A boring spindle turns in two bearing pairs. This part carries them on the machine's bridge. In mm, x runs toward the nose from midway between the bridge screws, z up from the bridge.

- Bridge: four M12 on 252×117, spindle axis at z 100. Heads stand 165 apart; keys reach in only from above.
- Front bearings: 85 outside, x 130 to 156, fixed endwise, 670 N. Rear: 80 outside, x -172 to -140, sliding, 970 N.
- Caps: x 163, spigot 85×7, six M6 on 124; x -183, spigot 80×8, six M6 on 100.
- Top: rest (M6 at x 95, y -5; 5 mm pin at y 27), data plate 62×96 at x -79 (M8 at x -70, y -4), 3/8 NPT plug.
- Sides: badges, 2.5 mm pins at x -59.5 and 63.5, z 103.
- Nose true within 0.004; coolant in front; 40 yearly.

Two coaxial seats must stay true, and the hold-down screws must be tightened from above. I cast the block in GJL-300 from foam patterns: at 40 a year, that gives inner rooms and screw pockets without a permanent pattern. Two chambers leave walls of about 24 mm, with an 18 mm ring rib between them.

The body is 141 mm wide, 145 at the rear. Keys go down through four 14.5 mm holes into pockets over the feet. About 9 mm of iron remains between these holes and the front bearings. Each pocket's upper inner corner is rounded to 20 mm, which leaves about 12 mm to the front seat; a square corner would leave less than 5.

The front bearings meet a shoulder with a 79 mm bore. The rear seat has no shoulder, so its rings can slide. Both seats, the shoulder and the front cap's face are ground in one holding, because they set the axis.

The model, in FreeCAD:

```python
"""Housing."""

import math
import FreeCAD as App
import Part
from FreeCAD import Vector

CENTRE_HEIGHT = 100
EDGE = 0.5  # broken edge
LEAD = 1  # lead-in
DRILL_POINT = 118
TAP_PAST, TAP_ROOM = 2, 3  # pitches by which a thread goes past its screw, and the drill past the thread
PITCH = {4: 0.7, 5: 0.8, 6: 1, 8: 1.25, 10: 1.5, 12: 1.75}
CLEAR = {4: 4.5, 5: 5.5, 6: 6.6, 8: 9, 10: 11, 12: 13.5}
NPT_3_8 = (16.7, 1.411)
PIPE_DRILL = {NPT_3_8: 14.7}
CAP_SCREW = (6, 16)
DATA_SCREW = (8, 16)
FRONT_BEARING = (60, 85, 13, 1, 7.9, 23)  # 71912: the slim series leaves a full wall toward the key holes and foot pockets
REAR_BEARING = (50, 80, 16, 1, 8.7, 19)  # 7010
FRONT_OD, FRONT_W = FRONT_BEARING[1:3]
REAR_OD = REAR_BEARING[1]
REAR_SEAT_D = REAR_OD + 0.005  # the rear pair stays free to slide when it is warm
BODY_REAR, BODY_FRONT = -176, 158
BODY_W, BODY_REAR_W, BODY_H = 141, 145, 174
BODY_STEP = (-99, -91)  # the wider rear end blends into the sides between these
BODY_TOP_R, BODY_BOTTOM_R, BODY_END_R, BODY_STEP_R = 23, 12, 11, 26
BODY_BOTTOM, BODY_TOP = CENTRE_HEIGHT - BODY_H / 2, CENTRE_HEIGHT + BODY_H / 2
HOUSING_REAR, HOUSING_FRONT = -183, 163  # machined faces of the two bosses
REAR_BOSS_D, FRONT_BOSS_D, REAR_BOSS_BLEND, FRONT_BOSS_BLEND, CAST_R = 125, 140, 3, 5, 2.5
FOOT_PITCH_X, FOOT_PITCH_Y = 252, 117  # four M12 hold-down screws; the pockets let in none longer than 45
FOOT_L, FOOT_W, FOOT_H, FOOT_BLEND = 50, 148, 28, 4
FOOT_BOLT, SPOT_DEEP = 12, 1
FOOT_SPOT_D = 21  # as wide as a cutter reaches through the screw's hole
POCKET_W, POCKET_TOP, POCKET_BACK, POCKET_R, POCKET_ARCH_R = 39, 79, 42, 7, 20
NOTCH_W, NOTCH_FLOOR, NOTCH_BACK, NOTCH_R, KEY_HOLE_D = 24, 161, 49, 2, 14.5
STRIP_W, STRIP_H, STRIP_BLEND = 20, 80, 3
CORE_D, CORE_REAR = 86, -115  # the rear seat runs out into the cored bore
CHAMBER_L, CHAMBER_W, CHAMBER_H, CHAMBER_R, RIB_T = 86, 93, 126, 10, 18  # two cored chambers leave even walls and a ring rib
FRONT_ABUT_D = 79  # shoulders on the front outer rings
PLUG_X = -31
PLUG_BOSS_D = 26
PLUG_BOSS_H = 2
PLUG_BOSS_BLEND = 1
PLUG_THREAD_L = 18
DATA_X = -79
DATA_L = 62
DATA_W = 96
DATA_T = 1
DATA_PAD = 2
DATA_SCREW_X, DATA_SCREW_Y = -70, -4
DATA_WASHER = (8.1, 12.7, 2)  # DIN 7980, which stands proud on its bare shank
BADGE_X = 2
BADGE_Z = 103
BADGE_PIN_PITCH = 123
BADGE_PIN_D = 2.5
BADGE_PIN_L = 8
REST_X, REST_Y = 95, -5  # the rest stands off the centre line, toward the operator
REST_PAD_L, REST_PAD_W, REST_PAD = 44, 88, 3
REST_T = 11
POST_PITCH = 64
REST_PIN_D = 5
REST_PIN_DEEP = 12
CAP_SCREWS, CAP_GRIP = 6, 6.5
FRONT_CAP_SPIGOT = 7
FRONT_CAP_CIRCLE = 124
RING_RELIEF = 2
REAR_CAP_CIRCLE = 100
FRONT_PAIR_X = HOUSING_FRONT - FRONT_CAP_SPIGOT - FRONT_W  # where the two bearings of a pair meet
FRONT_SHOULDER_X = FRONT_PAIR_X - FRONT_W
X_AXIS, Z_AXIS = Vector(1, 0, 0), Vector(0, 0, 1)
NEAR = 0.001


def place(x, y, z, axis=Z_AXIS, angle=0):
    return App.Placement(Vector(x, y, z), App.Rotation(axis, angle))


def placed(shape, placement):
    return shape.transformed(placement.toMatrix())


OVER = place(0, 0, 0, X_AXIS, 180)


def slot(length, width):
    """The face of a slot along y, centred on the origin."""
    r, c = width / 2, (length - width) / 2
    outline = [
        Part.Arc(Vector(r, c, 0), Vector(0, c + r, 0), Vector(-r, c, 0)),
        Part.LineSegment(Vector(-r, c, 0), Vector(-r, -c, 0)),
        Part.Arc(Vector(-r, -c, 0), Vector(0, -c - r, 0), Vector(r, -c, 0)),
        Part.LineSegment(Vector(r, -c, 0), Vector(r, c, 0)),
    ]
    return Part.Face(Part.Wire([piece.toShape() for piece in outline]))


def rounded_block(length, width, height):
    """A block up from z = 0, with its upright edges rounded."""
    block = Part.makeBox(length, width, height, Vector(-length / 2, -width / 2, 0))
    return block.makeFillet(CAST_R, [e for e in block.Edges if e.BoundBox.ZLength > 1])


def meets(edge, tool):
    """Whether an edge runs across the faces of a tool, and is none of the tool's own edges."""
    first, last = edge.ParameterRange
    point = Part.Vertex(edge.valueAt(first + 0.4 * (last - first)))
    if point.distToShape(tool)[0] > NEAR:
        return False
    return all(point.distToShape(e)[0] > NEAR for e in tool.Edges)


def blended(shape, tools, radius):
    """Fillets where the tools have just been added to a shape or cut from it."""
    shape = shape.removeSplitter()
    edges = [e for e in shape.Edges if not e.Degenerated and any(meets(e, tool) for tool in tools)]
    return shape.makeFillet(radius, edges)


def bored(d, depth):
    """A flat hole down from z = 0."""
    return Part.makeCylinder(d / 2, depth, Vector(0, 0, -depth))


def drilled(d, depth):
    """A blind hole down from z = 0, with the drill's point."""
    point = d / 2 / math.tan(math.radians(DRILL_POINT / 2))
    tip = Part.makeCone(0, d / 2, point, Vector(0, 0, -depth - point))
    return bored(d, depth).fuse(tip)


def tap_drill(d, pitch):
    return PIPE_DRILL.get((d, pitch), round(d - pitch, 1))


def tapped(d, engaged):
    """A blind tapped hole down from z = 0."""
    pitch = PITCH[d]
    hole = bored(d, engaged + TAP_PAST * pitch)
    return hole.fuse(drilled(tap_drill(d, pitch), engaged + (TAP_PAST + TAP_ROOM) * pitch))


def spaced(count, start=0):
    return [start + 360 * k / count for k in range(count)]


def on_circle(d, angles):
    """Places on a bolt circle."""
    return [place(0, 0, 0, Z_AXIS, angle) * place(d / 2, 0, 0) for angle in angles]


def on_axis(x, turn=0):
    """The place of a piece on the spindle's axis."""
    return place(x, 0, CENTRE_HEIGHT, X_AXIS, -turn) * place(0, 0, 0, Vector(1, 1, 1), 120)


CAP_ANGLES = spaced(CAP_SCREWS, 90)
FOOT_PLACES = [(sx * FOOT_PITCH_X / 2, sy * FOOT_PITCH_Y / 2) for sx in (-1, 1) for sy in (-1, 1)]
BADGE_PLACES = [place(BADGE_X, side * BODY_W / 2, BADGE_Z, X_AXIS, -90 * side) for side in (-1, 1)]
BADGE_PINS = [place(side * BADGE_PIN_PITCH / 2, 0, 0) for side in (-1, 1)]
PLUG_PLACE = place(PLUG_X, 0, BODY_TOP + PLUG_BOSS_H)
DATA_SCREW_PLACE = place(DATA_SCREW_X, DATA_SCREW_Y, BODY_TOP + DATA_PAD)
REST_PLACE = place(REST_X, REST_Y, BODY_TOP + REST_PAD)
REST_PIN_PLACE = place(0, POST_PITCH / 2, 0)
REST_GRIP = REST_T - CAP_SCREW[0] - EDGE


def housing_body():
    side = [(x, width / 2) for x, width in zip((BODY_REAR, *BODY_STEP, BODY_FRONT), (BODY_REAR_W, BODY_REAR_W, BODY_W, BODY_W))]
    corners = [Vector(x, -y, BODY_BOTTOM) for x, y in side] + [Vector(x, y, BODY_BOTTOM) for x, y in side[::-1]]
    body = Part.Face(Part.makePolygon(corners + corners[:1])).extrude(Vector(0, 0, BODY_H))
    body = body.makeFillet(BODY_STEP_R, [e for e in body.Edges if any(abs(e.CenterOfMass.x - x) < NEAR for x in BODY_STEP)])
    for z, radius in ((BODY_TOP, BODY_TOP_R), (BODY_BOTTOM, BODY_BOTTOM_R)):
        body = body.makeFillet(radius, [e for e in body.Edges if abs(e.CenterOfMass.z - z) < NEAR and e.BoundBox.XLength > 1])
    return body.makeFillet(BODY_END_R, [e for e in body.Edges if any(abs(e.CenterOfMass.x - x) < NEAR for x in (BODY_REAR, BODY_FRONT))])


def foot_pocket():
    """The room for a hold-down screw; its arch leaves a wall round the bearing seat."""
    pocket = Part.makeBox(POCKET_W, FOOT_L, POCKET_TOP, Vector(-POCKET_W / 2, POCKET_BACK, 0))
    pocket = pocket.makeFillet(POCKET_ARCH_R, [
        e for e in pocket.Edges if abs(e.CenterOfMass.y - POCKET_BACK) < NEAR and abs(e.CenterOfMass.z - POCKET_TOP) < NEAR])
    return pocket.makeFillet(POCKET_R, [
        e for e in pocket.Edges
        if e.BoundBox.XLength < 1 and e.CenterOfMass.z > FOOT_H and e.CenterOfMass.y < POCKET_BACK + FOOT_L - LEAD])


def key_notch():
    notch = slot(2 * NOTCH_W, NOTCH_W).extrude(Vector(0, 0, BODY_H))
    notch = notch.makeFillet(NOTCH_R, [e for e in notch.Edges if abs(e.CenterOfMass.z) < NEAR])
    return notch.translated(Vector(0, NOTCH_BACK + NOTCH_W, NOTCH_FLOOR))


def housing_core(stock):
    """The bearing seats and the cored rooms between them"""
    rear, abut, front = (d - 2 * stock for d in (REAR_SEAT_D, FRONT_ABUT_D, FRONT_OD))
    core = Part.makeCylinder(CORE_D / 2, CHAMBER_L / 2 - CORE_REAR, Vector(0, 0, CORE_REAR))
    core = core.makeFillet(CAST_R, [e for e in core.Edges if abs(e.CenterOfMass.z - CORE_REAR) < NEAR])
    rooms = []
    for d, start, end in (
            (rear, HOUSING_REAR - stock, CORE_REAR),
            (abut, CHAMBER_L / 2, FRONT_SHOULDER_X + stock),
            (front, FRONT_SHOULDER_X + stock, HOUSING_FRONT + stock)):
        rooms.append(Part.makeCylinder(d / 2, end - start, Vector(0, 0, start)))
    chamber = slot(CHAMBER_H, CHAMBER_W).extrude(Vector(0, 0, CHAMBER_L))
    chamber = chamber.makeFillet(CHAMBER_R, [e for e in chamber.Edges if e.BoundBox.ZLength < 1])
    for z in (-RIB_T / 2 - CHAMBER_L, RIB_T / 2):
        rooms.append(chamber.translated(Vector(0, 0, z)))
    return placed(core.multiFuse(rooms).removeSplitter(), on_axis(0))


def housing_casting(stock=0):
    """The housing as cast, with so much stock on what is machined. Two slings go under the body, between the feet."""
    casting = housing_body()
    for x, d, blend in ((BODY_FRONT, FRONT_BOSS_D, FRONT_BOSS_BLEND), (BODY_REAR, REAR_BOSS_D, REAR_BOSS_BLEND)):
        boss = placed(Part.makeCylinder(d / 2, 2 * BODY_END_R, Vector(0, 0, -BODY_END_R)), on_axis(x, 90))
        casting = blended(casting.fuse(boss), [boss], blend)

    # four pockets, with a notch above each
    for hollow in (foot_pocket(), key_notch()):
        hollows = [placed(hollow, place(x, 0, 0, Z_AXIS, 0 if y > 0 else 180)) for x, y in FOOT_PLACES]
        casting = blended(casting.cut(hollows), hollows, CAST_R)

    # two cross feet, and side strips that are machined with their ends
    for z, size, blend in ((0, (FOOT_L, 2 * FOOT_H), FOOT_BLEND), ((POCKET_TOP + NOTCH_FLOOR) / 2, (STRIP_W, STRIP_H), STRIP_BLEND)):
        bar = rounded_block(*size, 2 * FOOT_W)
        bars = [placed(bar, place(side * FOOT_PITCH_X / 2, FOOT_W, z, X_AXIS, 90)) for side in (-1, 1)]
        casting = blended(casting.fuse(bars), bars, blend)

    # pads under the data plate and the rest, and a boss for the plug
    for x, size, height in ((DATA_X, (DATA_L, DATA_W), DATA_PAD), (REST_X, (REST_PAD_L, REST_PAD_W), REST_PAD)):
        pad = rounded_block(*size, BODY_H).translated(Vector(x, 0, CENTRE_HEIGHT))
        casting = blended(casting.fuse(pad), [pad], CAST_R)
        casting = casting.cut(Part.makeBox(BODY_W, BODY_W, BODY_H, Vector(x - BODY_W / 2, -BODY_W / 2, BODY_TOP + height + stock)))
    boss_h = PLUG_BOSS_H + stock
    boss = Part.makeCylinder(PLUG_BOSS_D / 2, 2 * boss_h, Vector(PLUG_X, 0, BODY_TOP - boss_h))
    casting = blended(casting.fuse(boss), [boss], PLUG_BOSS_BLEND)

    # bosses, feet and strips end at their machined faces
    casting = casting.common(Part.makeBox(
        HOUSING_FRONT - HOUSING_REAR + 2 * stock, FOOT_W + 2 * stock, 2 * BODY_H,
        Vector(HOUSING_REAR - stock, -FOOT_W / 2 - stock, -stock)))
    return casting.cut(housing_core(stock))


def housing_holes():
    holes = []

    # hold-down screws: the key reaches them from the notches
    for x, y in FOOT_PLACES:
        seat = Vector(x, y, FOOT_H)
        holes.append(Part.makeCylinder(KEY_HOLE_D / 2, BODY_H, seat))
        holes.append(bored(CLEAR[FOOT_BOLT], FOOT_H).translated(seat))
        holes.append(bored(FOOT_SPOT_D, SPOT_DEEP).translated(seat))

    # run-out for the grinding wheel, lead-ins of the seats, and the threads for the caps
    holes.append(placed(Part.makeCylinder(FRONT_OD / 2 + EDGE, RING_RELIEF), on_axis(FRONT_SHOULDER_X)))
    cap_thread = tapped(CAP_SCREW[0], CAP_SCREW[1] - CAP_GRIP)
    for face, seat, circle in ((on_axis(HOUSING_FRONT), FRONT_OD, FRONT_CAP_CIRCLE), (on_axis(HOUSING_REAR) * OVER, REAR_SEAT_D, REAR_CAP_CIRCLE)):
        holes.append(placed(Part.makeCone(seat / 2, seat / 2 + LEAD, LEAD, Vector(0, 0, -LEAD)), face))
        holes += [placed(cap_thread, face * spot) for spot in on_circle(circle, CAP_ANGLES)]

    # inspection plug, 3/8 NPT, and the holes for plates and rest
    holes.append(placed(bored(NPT_3_8[0], PLUG_THREAD_L), PLUG_PLACE))
    holes.append(placed(bored(tap_drill(*NPT_3_8), BODY_H / 2), PLUG_PLACE))
    holes.append(placed(tapped(DATA_SCREW[0], DATA_SCREW[1] - DATA_T - DATA_WASHER[2]), DATA_SCREW_PLACE))
    holes.append(placed(tapped(CAP_SCREW[0], CAP_SCREW[1] - REST_GRIP), REST_PLACE))
    holes.append(placed(drilled(REST_PIN_D, REST_PIN_DEEP), REST_PLACE * REST_PIN_PLACE))
    for badge in BADGE_PLACES:
        holes += [placed(drilled(BADGE_PIN_D, BADGE_PIN_L), badge * pin) for pin in BADGE_PINS]
    return holes[0].multiFuse(holes[1:])


housing = housing_casting().cut(housing_holes())

result = housing.removeSplitter()
Part.show(result)
```
